A warehouse robot lifts racks of up to 600 kg on this plate, which also turns when empty and may then sweep no more than 420 mm from its centre. It rests on a ring of 370 mm outside diameter with six M6 threads and two upright 8 mm dowels, all on a 345 mm circle, the dowels a quarter turn from one pair of threads. A camera below must see a code on the rack through the middle, a rubber sheet will be bonded on top, and a 94 x 59 mm name plate has to lie where racks cannot scrape it. The plate is removed whenever the covers come off.

A large area steadies the rack, so the plate is 600 x 705 mm. With square corners it would sweep 463 mm; 200 mm radii bring that down to 382.

It is 10 mm 6061-T6, laser-cut and then machined from one side. The worst case is a rack that bears only on the two short ends: 2.95 kN at 167 mm beyond the ring is 493 N m, or about 50 MPa averaged over the width. The alloy yields at about 240.

A 92 mm hole in the middle serves the camera. The six screws sit in 12 mm counterbores, 4 mm deep, so their heads stay below the surface. The dowel holes are 8.1 mm, because a plate this size has to drop on by hand.

The name plate lies in a pocket 3 mm deep near the front edge, out of a rack's reach. The pocket's corners have the cutter's 2 mm radius.

The part in CadQuery (millimetres):

```python
"""Load plate."""

import math
import cadquery as cq

CLEAR = {3: 3.4, 4: 4.5, 5: 5.5, 6: 6.6, 8: 9}
LEAD_IN = 0.5
PLATE_W = 600
PLATE_L = 705
PLATE_R = 200
PLATE_T = 10
PLATE_HOLE = 92
BOLT_CIRCLE = 345
PLATE_BORE = (12, 4)
DOWEL_HOLE = 8.1
LABEL = (95, 60)
LABEL_Y = -276
LABEL_DEEP = 3
LABEL_R = 2  # the cutter's radius in the pocket's corners


def polar(r, angle):
    return r * math.cos(math.radians(angle)), r * math.sin(math.radians(angle))


def circle(d, count, start=0):
    return [polar(d / 2, start + 360 * k / count) for k in range(count)]


PLATE_HOLES, PLATE_DOWELS = circle(BOLT_CIRCLE, 6), circle(BOLT_CIRCLE, 2, 90)


def label_pocket():
    return (
        cq.Workplane("XY", origin=(0, LABEL_Y, PLATE_T - LABEL_DEEP))
        .box(*LABEL, LABEL_DEEP, centered=(True, True, False))
        .edges("|Z")
        .fillet(LABEL_R)
    )


result = (
    cq.Workplane("XY")
    .box(PLATE_W, PLATE_L, PLATE_T, centered=(True, True, False))
    .edges("|Z")
    .fillet(PLATE_R)
    .cut(label_pocket())
    .faces(">Z")
    .workplane(origin=(0, 0, PLATE_T))
    .hole(PLATE_HOLE)
    .pushPoints(PLATE_HOLES)
    .cboreHole(CLEAR[6], *PLATE_BORE)
    .pushPoints(PLATE_DOWELS)
    .cskHole(DOWEL_HOLE, DOWEL_HOLE + 2 * LEAD_IN, 90)
)
```
